A desktop engraver stands on four removable legs. Each leg has an M4 stud that passes up through a 4.5 mm hole in a 4 mm foot plate and stands 5 mm above it; the last 0.5 mm is chamfered. We need the part that goes on the stud and clamps the leg's shoulder against the plate.

Users fit and remove it with their fingers. The machine's weight goes through the leg's shoulder, so this part carries only the clamping force. It sits in plain view where hands reach in, so nothing may catch or scratch.

A clear guard stands on the same plate. Its faces pass 5.0 mm in front of the stud's axis and 4.7 mm to one side, and the part must turn without touching them. We use 120,000 a year.

This is a small blind nut with a smooth top. At 120,000 a year, heading it from aluminium wire beats turning: the dome is formed in the press with little waste, and only drilling and tapping remain. The 6061 is in the T4 temper, which forms more easily than T6. Anodising finishes it.

The diameter is 8.5 mm, which still covers the 4.5 mm hole with a 2 mm wide seat. A 9 mm cap would clear the nearer face of the guard by 0.2 mm when the stud is centred in its hole. But the stud can sit 0.25 mm off centre, and a cap of that size then overlaps the guard's face by 0.05 mm and rubs as it turns. At 8.5 mm, 0.2 mm is left at worst. The top is a full hemisphere of 4.25 mm radius, so it has no edge.

The M4 thread is 6.2 mm deep. The stud reaches 5 mm in, so the cap seats on the plate before the stud runs out of thread. The drilled hole goes on to 7.5 mm to give the tap room. With a height of 10.5 mm, about 2 mm of metal remains above the drill's point.

The part in OpenSCAD (millimetres):

```openscad
// Column cap.

$fn = 96;

STUD_D = 4;
CAP_D = 8.5;  // clears the guard even with the stud off centre
CAP_H = 10.5;
CAP_THREAD = 6.2;
CAP_DRILL_D = 3.3;
CAP_DRILL = 7.5;

point = CAP_DRILL_D / 2 / tan(59);

module cap() {
    rotate_extrude()
        polygon(concat(
            [
                [0, CAP_DRILL + point],
                [CAP_DRILL_D / 2, CAP_DRILL],
                [CAP_DRILL_D / 2, CAP_THREAD],
                [STUD_D / 2, CAP_THREAD],
                [STUD_D / 2, 0],
                [CAP_D / 2, 0]
            ],
            // domed top
            [for (i = [0 : $fn / 4])
                let (a = i * 360 / $fn)
                [CAP_D / 2 * cos(a), CAP_H - CAP_D / 2 + CAP_D / 2 * sin(a)]]
        ));
}

cap();
```
